For loose sand, our small legged robot needs a foot that does not dig in. Standing load is 1.8 N, and the pressure on the ground should stay under 1 kPa once the foot has settled. The load may also land on one edge first.

The foot sits under the flat end of the shin, a face about 27 × 19 mm over its rounded edges and flat over the middle 21 × 17 mm. From the middle of that face, two 2.9 mm thread-forming screws lie 5.5 mm each way along its long side. They come from the shin's side and reach 7.5 mm past the face. Keep the foot low, because height adds to the servo's lever. We expect to make 5,000 a year.

1.8 N at 1 kPa asks for 1,800 mm² of ground. A flat sole of 46.5 × 48.5 mm with rounded corners covers about 2,220 mm², which gives 0.8 kPa. This sole is a floor of 1.5 mm ABS sheet, cemented to the rim of a hollow pyramid. Without the floor, the foot lands on about 360 mm² of rim, at 5 kPa, and must sink some 10 mm before 1,800 mm² bears. The floor costs 1.5 mm of height and about 3.5 g.

The shape is a low pyramid, 14.9 mm high with its floor, from the sole up to a 17.5 × 24 mm top that fits within the shin's face. Its ends pass the flat part by about 1 mm, where the face has fallen away by less than 0.1 mm. The sloping walls lead the load from the rim to the screws. The top is set back 7 mm, so the toe reaches 30 mm forward. A landing on that toe gives 1.8 N × 30 mm = 54 N·mm about the screws. The foot pries on the front edge of its top, 8.4 mm ahead of them, so the two share 1.8 N × 21.8 mm / 8.4 mm, or about 5 N.

Injection moulded in ABS, the pyramid is hollow below with walls of about 1.5 to 2 mm, so it cools quickly and the core pulls straight out. The floor is cut from sheet and cemented on afterwards; the screws' pilot holes vent the hollow while the cement dries. Two 6 mm bosses, 9 mm deep from the top and tied by a rib, give the screws their thread.

The model, in FreeCAD:

```python
"""Pad. The middle of its sole lies on the origin and its toe points to -x; the middle of the shin's face comes to (7, 0, 14.9)."""

import math
import FreeCAD as App
import Part
from FreeCAD import Vector

DRAFT = 0.7  # on long faces along a mould's pull
FIX_PITCH = 11  # between the two foot screws
FOOT_PILOT, BOSS_D, BOSS_L, RIB_T = 2.4, 6, 9, 1.2
PAD_L, PAD_W, PAD_R, PAD_SKIRT, PAD_H = 46.5, 48.5, 6.5, 1.7, 13.4
PAD_TOP_L, PAD_TOP_W, PAD_TOP_R, PAD_SETBACK, PAD_EDGE_R, PAD_SINK_D = 17.5, 24, 2, 7, 1.2, 3.8
PAD_WALL = 2  # hollow below
PAD_FLOOR = 1.5  # ABS sheet, cemented under the rim after moulding; PAD_H counts from the rim


def tan(degrees):
    return math.tan(math.radians(degrees))


def rectangle(length, width, z):
    """A rectangular wire, centred on the z axis."""
    x, y = length / 2, width / 2
    return Part.makePolygon([Vector(x, -y, z), Vector(x, y, z), Vector(-x, y, z), Vector(-x, -y, z), Vector(x, -y, z)])


def rounded_rectangle(length, width, radius, z, x=0):
    """A rectangular wire with round corners, centred on (x, 0, z)."""
    u, v = length / 2 - radius, width / 2 - radius
    arcs = [
        Part.makeCircle(radius, Vector(x + cx, cy, z), Vector(0, 0, 1), 90 * i, 90 * i + 90)
        for i, (cx, cy) in enumerate(((u, v), (-u, v), (-u, -v), (u, -v)))
    ]
    edges = []
    for arc, following in zip(arcs, arcs[1:] + arcs[:1]):
        start = arc.valueAt(arc.LastParameter)
        end = following.valueAt(following.FirstParameter)
        edges += [arc, Part.makeLine(start, end)]
    return Part.Wire(edges)


def screw_bosses():
    """Two bosses for the foot screws that hang from z = 0, tied by a rib."""
    height = BOSS_L - 1
    bosses = [
        Part.makeCone(BOSS_D / 2, BOSS_D / 2 + height * tan(DRAFT), height, Vector(0, y, -BOSS_L))
        for y in (-FIX_PITCH / 2, FIX_PITCH / 2)
    ]
    grow = BOSS_L * tan(DRAFT)  # over both sides of the rib
    rib = Part.makeLoft([
        rectangle(RIB_T, FIX_PITCH, -BOSS_L / 2 - 1),
        rectangle(RIB_T + grow, FIX_PITCH + grow, -1),
    ], True, True)
    return rib.multiFuse(bosses).removeSplitter()


def screw_pilots(sink_d):
    """The bosses' pilot holes, countersunk at z = 0."""
    pilots = []
    for y in (-FIX_PITCH / 2, FIX_PITCH / 2):
        pilot = Part.makeCone(FOOT_PILOT / 2 - BOSS_L * tan(DRAFT), FOOT_PILOT / 2, BOSS_L, Vector(0, y, -BOSS_L))
        sink = Part.makeCone(sink_d / 2 - 1, sink_d / 2, 1, Vector(0, y, -1))
        pilots.append(pilot.fuse(sink))
    return Part.makeCompound(pilots)


def pad_body(inset):
    """The pad's pyramid on its skirt; with an inset, the room under it."""
    sections = []
    for z, less in ((-inset, 0), (PAD_SKIRT - inset / 2, PAD_SKIRT * tan(5))):
        sections.append(rounded_rectangle(
            PAD_L - 2 * (inset + less), PAD_W - 2 * (inset + less), PAD_R - inset - less, z))
    sections.append(rounded_rectangle(
        PAD_TOP_L - inset / 2, PAD_TOP_W - inset / 2, PAD_TOP_R, PAD_H - inset, PAD_SETBACK))
    body = Part.makeLoft(sections, True, True)
    # the level edges above the lowest section
    edges = [
        e for e in body.Edges
        if abs(e.Vertexes[0].Z - e.Vertexes[-1].Z) < 1e-6 and e.Vertexes[0].Z > -inset + 0.1
    ]
    return body.makeFillet(PAD_EDGE_R, edges)


top = Vector(PAD_SETBACK, 0, PAD_H)
pad = pad_body(0).cut(pad_body(PAD_WALL))
pad = pad.fuse(screw_bosses().translated(top))
pad = pad.cut(screw_pilots(PAD_SINK_D).translated(top))
# the floor, which closes the hollow
floor = Part.Face(rounded_rectangle(PAD_L, PAD_W, PAD_R, 0)).extrude(Vector(0, 0, -PAD_FLOOR))
pad = pad.fuse(floor).removeSplitter()

result = pad.translated(Vector(0, 0, PAD_FLOOR))  # the sole on z = 0
Part.show(result)
```
